- One of three identical supports that join a 3.4 kg laser head to a flat metal table.
- Datum: a vertical line at the foot's inner end, at table height. Another foot may begin right behind it, so nothing may cross it.
- The head's flat underside is 11.4 mm above the table. It offers M4 threads 12 and 31 mm out from the datum, reached from below.
- The table's M6 bolt stands 56 mm out. Its washer is 12 mm across and must seat flat; allow for some error in the bolt's position.
- Only the area round the bolt should touch the table.
- Worst load: 225 N upward pull between head and bolt, in a bump.
- Clean room, damp wiping, 0 to 40 °C.
- 6,000 a year.

The foot has to drop from the head's underside to a pad low enough for a bolt head, so it is cranked. The inner part is 8.9 mm thick and clears the table by 2.5 mm. The outer 26 mm forms the pad, 6.5 mm thick, and alone touches down. The step is at 46 mm, 4 mm clear of the washer.

An open slot 7.1 mm wide gives the M6 bolt 1.1 mm of play across and freedom outward. The M4 heads sit in 8 mm counterbores, with their seats 7 mm above the table; a 4 mm head ends 0.5 mm inside the foot.

The 225 N pull acts 25 mm from the outer screw. On the net section there, 17 x 8.9 mm, that is about 25 MPa, far below the yield of 6061-T6. The foot is sawn from bar and milled, with a round slot end left by the cutter, then black anodised against wear and wiping.

The part in build123d (millimetres):

```python
"""Foot."""

from build123d import *

CASE_LOW = 11.4
FOOT_L, FOOT_W, FOOT_T, FOOT_PAD, FOOT_CORNER = 66, 25, 6.5, 26, 4
FOOT_TOE = 20
FOOT_LIFT = 2.5
SLOT_W, SLOT_L = 7.1, 13.7  # for the M6 bolt, 56 out
FOOT_HOLES, FOOT_CBORE, FOOT_SEAT = (12, 31), 8, 7
CUT = Mode.SUBTRACT


def span(x0, y0, x1, y1, r=0, mode=Mode.ADD):
    """A rectangle between two corners."""
    with Locations(((x0 + x1) / 2, (y0 + y1) / 2)):
        if r:
            RectangleRounded(abs(x1 - x0), abs(y1 - y0), r, mode=mode)
        else:
            Rectangle(abs(x1 - x0), abs(y1 - y0), mode=mode)


with BuildPart() as foot:
    with BuildSketch(Plane.XZ):
        span(0, FOOT_LIFT, FOOT_L - FOOT_TOE, CASE_LOW)
        span(FOOT_L - FOOT_PAD, 0, FOOT_L, FOOT_T)
    extrude(amount=FOOT_W / 2, both=True)
    chamfer(foot.edges().filter_by(Axis.Z).group_by(Axis.X)[0], FOOT_CORNER)
    with BuildSketch(), Locations((FOOT_L, 0)):
        SlotOverall(2 * SLOT_L, SLOT_W)
    extrude(amount=FOOT_T, mode=CUT)
    with Locations(*[Location((x, 0, 0), (180, 0, 0)) for x in FOOT_HOLES]):
        CounterBoreHole(2.25, FOOT_CBORE / 2, FOOT_SEAT)

result = foot.part
```
